Two of these, one on each side of a 60 mm wide rod eye, pass a hydraulic cylinder's push into a scissor arm frame. Take the centre of the frame's 55 mm round cross bar as datum. A second cross bar, 80 x 80 mm, is centred 100 mm along the arm line. The 40 mm rod pin lies 255 mm along it and 116 mm above it, and a 5 mm spring pin standing 3 mm out of its side must keep it from turning. The rod pushes toward the bars, about 19.5 degrees above the arm line. Each lug takes 69 kN at every loaded start and 90 kN at the relief pressure. A table plate comes down to 52 mm above the pin's axis. Sixty a year.

The lug has to tie a high pin to two bars in one plane, so it is a flat plate: S355, 15 mm thick, laser cut, with its pin hole bored.

It rings the round bar and straddles the square one with a slot 81.6 mm wide, open downward. A heel beside the slot reaches down to the square bar's underside, so the push goes into the bar's full height.

The slot is bevelled 6 mm from both faces. That leaves a 3 mm root, which can be welded through. A plain fillet would leave an open gap inside a seam that is loaded at every lift.

Round the pin the lug has a radius of 45 mm, 7 mm under the table plate. The bore is 40.2 mm, loose enough to align a pair on a mandrel, with a notch for the spring pin. At 90 kN the pin bears with 90,000 / (40 x 15) = 150 MPa.

The model, in build123d:

```python
"""Rod lug. Rings the round bar and straddles the thrust bar, with a 12 fillet on each face; it holds the rod's pin well above the arm line.
Its slot is bevelled from both faces and welded through, and the seam's ends are dressed flush with the bar's underside.
The origin is the arm's middle, on the arm line: the round bar's centre lies at x = 530, and the thrust bar and the pin lie from there toward -x"""

from build123d import *

ARM_PITCH = 1280
ARM = (50, 90, 10)
HALF = ARM_PITCH / 2
SNUG_D = 5
SNUG_OUT = 3
ROD_PIN_D = 40
LUG_PLAY = 0.2  # lugs are bored loose, and welded in pairs on a mandrel
ROUND_BAR_D, ROUND_BAR_AT = 55, HALF - 110
THRUST_BAR = (80, 80)
THRUST_BAR_AT = HALF - 210
ROD_EYE_AT = (HALF - 365, 116)
ROD_LUG_T = 15
ROD_LUG_R = ARM[1] / 2
ROD_LUG_BORE = ROD_PIN_D + LUG_PLAY
ROD_LUG_BEVEL, ROD_LUG_FIT = 6, 0.8  # round its slot for the thrust bar
CUT = Mode.SUBTRACT


def holes(d, *places):
    """Round holes in a sketch."""
    with Locations(*places):
        Circle(d / 2, mode=CUT)


def outline(*corners):
    """A polygon; a third number at a corner is its radius."""
    area = sum(a[0] * b[1] - a[1] * b[0] for a, b in zip(corners, corners[1:] + corners[:1]))
    with BuildSketch() as shape:
        Polygon(*[c[:2] for c in corners[:: 1 if area > 0 else -1]], align=None)
        for x, y, radius in (c for c in corners if len(c) == 3):
            fillet(shape.vertices().sort_by_distance((x, y, 0))[0], radius)
    return shape.sketch


def lug_eye(bore, stock=0):
    """A lug's bore, with the notch for its pin's snug toward -x."""
    with BuildSketch() as eye:
        Circle(bore / 2 - stock)
        RectangleRounded(bore / 2 + SNUG_OUT + 1, SNUG_D + 1, 1, align=(Align.MAX, Align.CENTER))
    return eye.sketch


hub, eye = Vector(ROUND_BAR_AT, 0), Vector(*ROD_EYE_AT)
slot, top = THRUST_BAR[0] + 2 * ROD_LUG_FIT, THRUST_BAR[1] / 2
heel = outline((ROUND_BAR_AT, -top), (THRUST_BAR_AT - 70, -top), (eye.X - 20, eye.Y - 30), (ROUND_BAR_AT, 0))
bore = lug_eye(ROD_LUG_BORE)
with BuildPart() as lug:
    with BuildSketch():
        SlotCenterPoint((hub + eye) / 2, eye, 2 * ROD_LUG_R)
        add(heel)
        with Locations((THRUST_BAR_AT, top)):
            RectangleRounded(slot, 2 * THRUST_BAR[1], ROD_LUG_FIT, align=(Align.CENTER, Align.MAX), mode=CUT)
        holes(ROUND_BAR_D + 0.4, hub)
        with Locations(eye):
            add(bore, mode=CUT)
    extrude(amount=ROD_LUG_T)
    rims = lug.faces().filter_by(Axis.Z).edges().filter_by_position(Axis.Y, -top, top + 1)
    chamfer(rims.filter_by_position(Axis.X, THRUST_BAR_AT - slot / 2 - 1, THRUST_BAR_AT + slot / 2 + 1), ROD_LUG_BEVEL)

result = lug.part
```
